Each hoist shaft runs in oval flanged bearing units, bolted to the inside of a 4 mm sheet wall. Design the threaded piece that the bolts pull on, inside the wall.

With the shaft's axis as datum, the unit has two 10 mm bolt holes, 71 mm apart. Its flange is 8 mm thick, in zinc alloy. A round boss, 52 mm across, stands a further 8 mm out from the flange. M8 x 20 screws come from outside, through wall and flange.

The shaft pulls sideways with up to 1 kN, and the load changes with every lift. There is no room for a spanner inside once the drums are in, so the threads must not turn. Keep within 55 mm of the axis, because tape guards stand beyond that. 2,000 a year.

Zinc alloy creeps under a small, hard-pressed nut, so the clamping force should be spread over the flange. One plate with both threads does that, and with two screws in it the plate can't turn.

It is a ring 70 mm across with two ears, which end 47.5 mm from the axis and so stay inside the 55 mm limit. A 53 mm hole drops over the boss with 0.5 mm all round.

Thickness follows from the screw: 20 mm less 4 mm of wall and 8 mm of flange leaves 8 mm. An M8 thread in 8 mm of steel is one diameter deep, enough for the few kilonewtons that each screw must clamp with. The plate then ends level with the boss and takes no extra room.

S235 is laser-cut, drilled and tapped in a jig, tumbled and zinc-plated.

The part in OpenSCAD (millimetres):

```openscad
// Bearing nut plate. Sits over a bearing unit's boss, and spreads both bolts' pull over its zinc flange

$fn = 96;

BEARING_UNIT_PITCH = 71;
BOTH = [-1, 1];

NUT_PLATE_T = 8;
NUT_PLATE_THREAD = 8;

eps = 0.01;

module nut_plate_outline() {
    difference() {
        union() {
            circle(r = 35);
            hull()
                for (side = BOTH)
                    translate([side * BEARING_UNIT_PITCH / 2, 0])
                        circle(d = 24);
        }
        circle(r = 26.5);
    }
}

module nut_plate_holes() {
    for (side = BOTH)
        translate([side * BEARING_UNIT_PITCH / 2, 0, -eps])
            cylinder(d = NUT_PLATE_THREAD, h = NUT_PLATE_T + 2 * eps);
}

difference() {
    linear_extrude(height = NUT_PLATE_T)
        nut_plate_outline();
    nut_plate_holes();
}
```
